The nose leg of a small jet aircraft is steered by a servo that folds away with it. Please design what holds that servo to the leg's pivot block.

Datum: the retract pivot, x aft, y right, z up along the leg, in mm. The block's front face is at x −9 and 24 wide, with two M3 threads at y ±7.5, z −22. The servo's output axis is at x −22, y −8, pointing down, with its arm at z −31.1. Its case is 30 × 10 × 35; the long side runs along y, from −15 to 15. Its lugs take 2.2 mm tapping screws at y ±19, and their upper faces lie at z −18.1. The arm pushes with up to 53 N.

Tiller and link sweep below z −27; stay above that. It sees runway shocks and outdoor weather. One a year.

Two faces at right angles must be joined: the upright front of the pivot block and the level lugs of the servo. An angle does this in one piece. I print it in PA12, as a single bracket doesn't justify a tool.

The upright is 3 mm thick and 22 mm wide, with 3.4 mm holes for the M3 screws. It ends at z −26, 1 mm above the moving tiller.

The shelf is 4 mm thick and lies with its underside at z −18.1, where the lugs bear. Its opening of 30.5 × 10.5 mm leaves 0.25 mm round the case, so the servo goes in from below and its screws stay within reach. Pilot holes of 1.7 mm let the 2.2 mm screws cut their own thread.

At 46 mm long, the shelf leaves 4 mm beyond the screw centres at each end.

The part in CadQuery (millimetres):

```python
"""Steering bracket."""

import cadquery as cq

GLUE = 0.1
HORN = 2


class Servo:
    """Case sizes about the output axis z; the arm lies in z = 0 and the case below it."""
    lug_at = -13

    def __init__(self, length, width, output, holes):
        self.length, self.width = length, width
        self.ends = (output - length, output)
        self.holes = [(x, y) for x in (self.ends[0] - 4, self.ends[1] + 4) for y in holes]


SLIM = Servo(30, 10, 7, (0,))  # wing servo case 30 x 10 x 35
TRUNNION_FOOT = -26
THRUST_FLANGE = (15, 1)
BRACKET_SCREWS = [(y, -22) for y in (-7.5, 7.5)]
TILLER_THICK = 5
STEERING_AT = (-22, -8)
NOSE_LEG_TOP = TRUNNION_FOOT - THRUST_FLANGE[1] - GLUE - TILLER_THICK
STEERING_Z = NOSE_LEG_TOP + HORN / 2
STEERING_SERVO = cq.Plane(origin=(*STEERING_AT, STEERING_Z), xDir=(0, -1, 0), normal=(0, 0, -1))


def make_steering_bracket():
    """Holds the steering servo ahead of the nose trunnion."""
    seat = STEERING_Z - SLIM.lug_at
    flange = cq.Workplane("XY", origin=(-12, -11, TRUNNION_FOOT)).box(3, 22, seat + 4 - TRUNNION_FOOT, centered=False)
    plate = cq.Workplane("XY", origin=(-30, -23, seat)).box(18, 46, 4, centered=False)
    screws = cq.Workplane("YZ", origin=(-13, 0, 0)).pushPoints(BRACKET_SCREWS).circle(3.4 / 2).extrude(5)
    return flange.union(plate).cut(screws).cut(servo_cuts(SLIM))


def servo_cuts(servo):
    return (
        cq.Workplane(STEERING_SERVO)
        .workplane(offset=-30)
        .pushPoints([(sum(servo.ends) / 2, 0)])
        .rect(servo.length + 0.5, servo.width + 0.5)
        .pushPoints(servo.holes)
        .circle(1.7 / 2)
        .extrude(20)
    )


result = make_steering_bracket()
```
